Top cover for one half of a drone's horizontal tail. The left and right halves each need one, so 120 a year, and I'd like a single mould to serve both.

The section is NACA 0012 with a chord of 415 mm, constant along the span. Measured from the leading edge, a rear web stands at 280 to 284 mm, and the elevator hinges at 305 mm with a round nose of 13.5 mm radius. Along the span the cover fills 698.7 mm between two end pieces. Ribs support it at 346 mm to each side of the middle and at 20.5 mm from the middle. It is glued to the ribs, the web and the lower cover, which it meets at the chord line. A glass tape 0.3 mm thick, glued round the inside of the leading edge, laps that joint.

Air loads reach roughly 0.5 kPa. It lives outdoors, in full sun.

The air load is light, and ribs and web carry it on, so the skin mainly has to hold its shape and weather well. ASA stands sunlight, and vacuum forming suits a shallow shell at 120 a year, with one cheap mould.

The shell is half the section, about 25 mm deep, so it lifts straight out of a female mould. The sheet thins to about 1.1 mm. The mould runs on past both ends, and a router trims the part to 698.5 mm, so the poorly formed edges fall away.

The rear edge lies 294 mm from the leading edge. That is 10 mm behind the web, enough to cover the glue joint and shroud the elevator's nose without touching it.

I keep the top free of openings. With a constant section and square ends the part is symmetrical about its middle, so it fits either half.

CAD program (FreeCAD, mm):

```python
"""Stabiliser upper skin."""

import math
import FreeCAD as App
import Part
from FreeCAD import Vector

RIM = 0.09  # trimmed off a formed shell at each glued edge
TRAILING_EDGE = 1.5
SKIN = 1.1  # what the sheet thins to
BOOM_Y = 1015
TAIL_CHORD = 415
TAIL_THICKNESS = 0.12
FIN_SPAN, FIN_SLOPE = 510, 59
CORNER_Y = BOOM_Y - FIN_SPAN * math.cos(math.radians(FIN_SLOPE))
CORNER_LEGS = 50, 32  # along the stabiliser, along the fin
STAB_END = CORNER_Y - CORNER_LEGS[0]
TAIL_COVE = -294
ELEVATOR_Y = 353


def about(middle, size):
    return middle - size / 2, middle + size / 2


def outline(*runs):
    """A closed wire through splines (lists of points) and corners (single points)."""
    runs = [run if isinstance(run, list) else [Vector(*run)] for run in runs]
    edges = []
    for run, following in zip(runs, runs[1:] + runs[:1]):
        if len(run) > 1:
            curve = Part.BSplineCurve()
            curve.interpolate(Points=run, Parameters=[float(k) for k in range(len(run))])
            edges.append(curve.toShape())
        if (run[-1] - following[0]).Length > 1e-6:
            edges.append(Part.LineSegment(run[-1], following[0]).toShape())
    return Part.Wire(edges)


def tail_foil(y):
    return y, 0, -TAIL_CHORD, 0, TAIL_THICKNESS


def foil_point(foil, half, u):
    y, lead, trail, camber, thickness = foil
    s, chord = u * u, lead - trail
    mean = camber * ((0.8 * s - s * s) / 0.16 if s < 0.4 else (0.2 + 0.8 * s - s * s) / 0.36)
    depth = 5 * thickness * (0.2969 * u - 0.126 * s - 0.3516 * s ** 2 + 0.2843 * s ** 3 - 0.1036 * s ** 4)
    return Vector(lead - s * chord, y, chord * (mean + half * depth) + half * s * TRAILING_EDGE)


def foil_side(foil, half, inset=0.0, short=0.0):
    """Points of the upper or lower surface from the nose aft, set in by inset, ending short of the trailing edge."""
    end, points = math.sqrt(1 - short / (foil[1] - foil[2])), []
    for u in (end * k / 20 for k in range(21)):
        way = foil_point(foil, half, u + 1e-6) - foil_point(foil, half, u)
        way.normalize()
        points.append(foil_point(foil, half, u) + Vector(-way.z, 0, way.x) * (half * inset))
    return points


def skin_wire(foil, half, wall):
    """Half a section as far as the chord plane: a skin of that wall."""
    outer = foil_side(foil, half)
    inner = foil_side(foil, half, wall, wall)
    return outline(outer, (foil[2], foil[0], 0), (inner[-1].x, foil[0], 0), inner[::-1])


DIAGONAL = 45  # the tail's skins lie corner to corner on the forming table


def stabiliser_span():
    """From the elevator's horn, to which the skins are symmetric."""
    return about(0, 2 * (STAB_END - ELEVATOR_Y))


half = 1

ends = about(0, 2 * (stabiliser_span()[1] - RIM))
skin = Part.makeLoft([skin_wire(tail_foil(y), half, SKIN) for y in ends], True, True)
skin = skin.common(Part.makeBox(10 - TAIL_COVE, 2000, 100, Vector(TAIL_COVE, -1000, RIM)))

result = skin.rotated(Vector(0, 0, 0), Vector(0, 0, 1), DIAGONAL)
Part.show(result)
```
